A welding torch stands across the axis of a robot's tool flange and is clamped below it, and this piece joins the two. Take that axis as datum. Behind the piece is an insulating disc 48 mm across, with three M5 threads on a 34 mm circle, one of them at the top, and two 4 mm dowels on a 38 mm circle at 60° and 240°. In front, the torch's clamp has a flat face 30 mm wide, from 52 to 94 mm below the axis. It has M6 threads on its centre line at 62 and 84 mm, and 4 mm dowels 9 mm either side at 73 mm. Above the clamp, the torch's body is 76 mm across. It passes 7 mm in front of the plane of that face and ends 186 mm above the axis. A collision joint behind the disc limits the moment about its ball, which lies on the axis, to 25 Nm. Spatter falls on it, and the torch must return to its place after removal. 800 a year are required.

Both joints are flat and parallel, so a flat plate is the shortest path between them. It is laser-cut from 12 mm 6061-T6 plate: 48 mm wide at the disc, with rounded upper corners, and tapering to the clamp's 30 mm below.

The weakest section runs through the dowel hole and the dowel slot at the clamp, where 21.7 mm of width is left. A push along the axis at the torch's top makes the joint yield at 25,000 / 186 = 134 N, and this section lies 186 + 73 = 259 mm below that push. If it took the whole moment, bending would give 134 × 259 / (21.7 × 12² / 6) = 67 MPa, far below the alloy's yield of some 240 MPa.

The nearer the axis the push comes, though, the more force the joint withstands. At 18 mm above the axis that is 25,000 / 18 = 1,390 N, and the same sum gives 1,390 × 91 / (21.7 × 12² / 6) = 243 MPa. A blow on the torch's body closer to the axis than that can thus bend the plate before the joint yields. After such a blow the plate must be checked for flatness, and replaced if it is bent.

The screws come from opposite sides. Those for the disc go in from the front, before the torch is put in its clamp: their heads are 5 mm high, and the torch's body leaves 7 mm. Those for the clamp go in from behind, where the plate hangs clear below the disc. All holes are drilled in a jig after cutting. One dowel hole of each pair is then reamed to 4.03 mm, and the other is milled out to a slot 4.03 mm wide and 4.3 mm long that points at the first. The dowels thus set the clamp's place, and the clearance holes of the screws do not.

With two round holes in each joint, many plates would not go onto their dowels. These have about 0.02 mm of play in a round hole, while a drill jig holds the spacing of two holes only to about 0.05 mm. Along the slot a dowel can lie 0.14 mm off the middle either way, which is enough even if the piece it stands in is 0.05 mm out as well. Across the slot it has no more play than in the round hole, so the pair still keeps the torch from turning.

The part in build123d (millimetres):

```python
"""Torch arm. The flange's axis is the z axis, y points up, and the disc's face lies on z = 0; TORCH_CLAMP_Z gives heights, which are y here."""

import math
from collections import namedtuple
from functools import cache
from build123d import *

SLIDE = 0.03
LEAD_IN = 0.5  # chamfer at the mouth of a seat
PITCH = {3: 0.5, 4: 0.7, 5: 0.8, 6: 1, 8: 1.25, 10: 1.5, 12: 1.75}
CLEARANCE = {3: 3.4, 4: 4.5, 5: 5.5, 6: 6.6, 8: 9, 10: 11, 12: 13.5}
FINE_PITCH = 1  # of fine threads
INSULATOR_CIRCLE = 34
TORCH_ARM = 12
DOWEL_CIRCLE, MOUNT_DOWEL = 38, (4, 12)  # two dowels at each face of the mount bring the wire back to its place
DOWEL_SLOT = 0.27  # one dowel hole of each pair is a slot this much longer than wide
TORCH_CLAMP_Z = (-94, -52)
BOTTOM = (Align.CENTER, Align.CENTER, Align.MIN)
TOP = (Align.CENTER, Align.CENTER, Align.MAX)
CUT = Mode.SUBTRACT


def polar(r, angle, centre=(0, 0)):
    return centre[0] + r * math.cos(math.radians(angle)), centre[1] + r * math.sin(math.radians(angle))


def circle(d, count, start=0, centre=(0, 0)):
    """Spots evenly spaced on a pitch circle."""
    return [polar(d / 2, start + 360 * k / count, centre) for k in range(count)]


def at(way, level, spot=(0, 0)):
    """The place on the face at that level which looks along way ("-Y"); spot gives the other two coordinates."""
    axis = "XYZ".index(way[1])
    origin, normal = [*spot[:axis], level, *spot[axis:]], [0, 0, 0]
    normal[axis] = 1 if way[0] == "+" else -1
    return Location(Plane(tuple(origin), (0, 1, 0) if axis == 0 else (1, 0, 0), tuple(normal)))


def on(way, level, spots=((0, 0),)):
    return [at(way, level, spot) for spot in spots]


def outline(points, radius=0, plane=Plane.XY):
    """A polygon with rounded corners; a third number is that corner's own radius."""
    with BuildSketch(plane) as sketch:
        with BuildLine():
            Polyline([p[:2] for p in points], close=True)
        make_face()
        for p in points:
            if r := p[2] if len(p) > 2 else radius:
                fillet(sketch.vertices().sort_by_distance((*p[:2], 0))[0], r)
    return sketch.sketch


def spun(points, place=Location(), mode=Mode.ADD):
    """Revolves (radius, z) points about the z axis of the place."""
    revolve(place * outline(points, plane=Plane.XZ), Axis(place), mode=mode)


Cut = namedtuple("Cut", "kind places size depth")


def tap_drill(cut):
    """Pitch, diameter and depth of the hole that is drilled for a thread."""
    pitch = FINE_PITCH if cut.kind in ("fine", "port") else PITCH[cut.size]
    return pitch, cut.size - pitch, cut.depth + 3 * pitch


def ream_drill(size, depth):
    return round(size) - 0.25, depth + 1


@cache
def chips(kind, size, depth):
    """What one such cut takes away."""
    with BuildPart() as room:
        if kind == "pad":
            Box(*size, depth, align=BOTTOM)
        elif kind in ("face", "spot"):
            outer, inner = size if isinstance(size, tuple) else (size, 0)
            spun([(inner / 2, 0), (outer / 2, 0), (outer / 2, depth), (inner / 2, depth)])
        elif kind == "sink":
            spun([(0, -size / 2), (size / 2, 0), (0, 0)])
        elif kind in ("blind", "socket"):
            spun([(0, -depth - 0.3 * size), (size / 2, -depth), (size / 2, 0), (0, 0)])
        elif kind == "seat":
            spun([(0, -depth), (size / 2, -depth), (size / 2, -LEAD_IN), (size / 2 + LEAD_IN, 0), (0, 0)])
        elif kind in ("tap", "fine", "port", "ream"):
            d, deep = ream_drill(size, depth) if kind == "ream" else tap_drill(Cut(kind, [], size, depth))[1:]
            spun([(0, -deep), (d / 2, -deep), (d / 2, -depth), (size / 2, -depth), (size / 2, 0), (0, 0)])
        else:
            Cylinder(size / 2, depth, align=TOP)
    return room.part


def machine(cuts):
    if cuts:
        add([place * chips(kind, size, depth) for kind, places, size, depth in cuts for place in places], mode=CUT)


ARM_SCREWS = circle(INSULATOR_CIRCLE, 3, 90)
ARM_DOWELS = circle(DOWEL_CIRCLE, 2, 60)
CLAMP_LEVELS = (TORCH_CLAMP_Z[0] + 10, TORCH_CLAMP_Z[1] - 10)
CLAMP_DOWELS = circle(18, 2, 0, (0, sum(TORCH_CLAMP_Z) / 2))
TORCH_ARM_CUTS = [Cut("drill", on("+Z", TORCH_ARM, ARM_SCREWS), CLEARANCE[5], TORCH_ARM),
                  Cut("ream", on("+Z", TORCH_ARM, ARM_DOWELS[:1] + CLAMP_DOWELS[:1]), MOUNT_DOWEL[0] + SLIDE, TORCH_ARM),
                  Cut("drill", on("+Z", TORCH_ARM, [(0, z) for z in CLAMP_LEVELS]), CLEARANCE[6], TORCH_ARM)]


def torch_arm_blank():
    return outline([(24, 24, 23), (-24, 24, 23), (-24, -20, 20), (-15, -45, 20), (-15, TORCH_CLAMP_Z[0], 3), (15, TORCH_CLAMP_Z[0], 3), (15, -45, 20), (24, -20, 20)])


def dowel_slots():
    """The second dowel of each pair stands in a slot that points at the first."""
    with BuildSketch() as slots:
        for spots, angle in ((ARM_DOWELS, 60), (CLAMP_DOWELS, 0)):
            with Locations(spots[1]):
                SlotCenterToCenter(DOWEL_SLOT, MOUNT_DOWEL[0] + SLIDE, rotation=angle)
    return slots.sketch


sketch = torch_arm_blank()
slots = dowel_slots()
thickness = TORCH_ARM
cuts = TORCH_ARM_CUTS

with BuildPart() as piece:
    extrude(sketch, thickness, dir=(0, 0, 1))
    extrude(slots, thickness, dir=(0, 0, 1), mode=CUT)
    machine(cuts)

result = piece.part
```
